New air cylinders travel with their two ports closed, and the customer throws the closures away when he connects his hoses. Design that closure.

Each port is a G1/4 thread: 13.16 mm across, pitch 1.337 mm, with 12.5 mm of full thread below a flat face. Its mouth is countersunk to 13.6 mm. An adjusting screw's hole begins 10 mm from the port's axis and must stay open to view.

The closure keeps dust out and grease in. It holds no pressure, must not shake loose in a carton, and must leave no chips in the thread. It comes out with an ordinary hand tool. Quantity: 40,000 a year.

A soft moulded thread can't hurt the port or shed metal, so I mould the plug in LDPE.

Seven millimetres of G1/4 thread give about five turns, enough to stay in during transport. A 16 mm flange, 1 mm thick, stops the plug on the flat face and covers the countersink. Its 8 mm radius stays clear of the adjusting screw.

A hexagon socket 8.2 mm across flats takes an 8 mm key. It runs 6.5 mm deep and leaves a 1.5 mm floor, so it also cores out what would be a thick lump of plastic. The socket has 0.5° of draft, rounded corners and a wider mouth that guides the key in.

The model, in CadQuery:

```python
"""Port plug. G1/4 male; z = 0 bears on the flat face around the port."""

import math

import cadquery as cq

PORT_D = 13.16
PLUG_FLANGE_D, PLUG_FLANGE_L, PLUG_KEY, PLUG_MOUTH_D, PLUG_MOUTH_L = 16, 1, 8.2, 9.8, 0.8  # for an 8 mm key
PLUG_L, PLUG_FLOOR, PLUG_KEY_R = 7, 1.5, 0.6
DRAFT = 0.5  # degrees, on the socket's walls

plug = cq.Workplane("XY").circle(PORT_D / 2).extrude(-PLUG_L).faces("<Z").edges().chamfer(0.8)
plug = plug.union(cq.Workplane("XY").circle(PLUG_FLANGE_D / 2).extrude(PLUG_FLANGE_L))

# hexagon socket, its corners rounded by the offset
socket = (
    cq.Workplane("XY", origin=(0, 0, PLUG_FLANGE_L))
    .polygon(6, (PLUG_KEY - 2 * PLUG_KEY_R) / math.cos(math.pi / 6))
    .offset2D(PLUG_KEY_R)
    .extrude(PLUG_FLOOR - PLUG_L - PLUG_FLANGE_L, taper=DRAFT)
    .faces("<Z")
    .edges()
    .fillet(PLUG_KEY_R / 2)
)
mouth = (
    cq.Workplane("XY", origin=(0, 0, PLUG_FLANGE_L))
    .circle(PLUG_MOUTH_D / 2)
    .extrude(-PLUG_MOUTH_L, taper=15)
)

result = plug.cut(socket).cut(mouth)
```
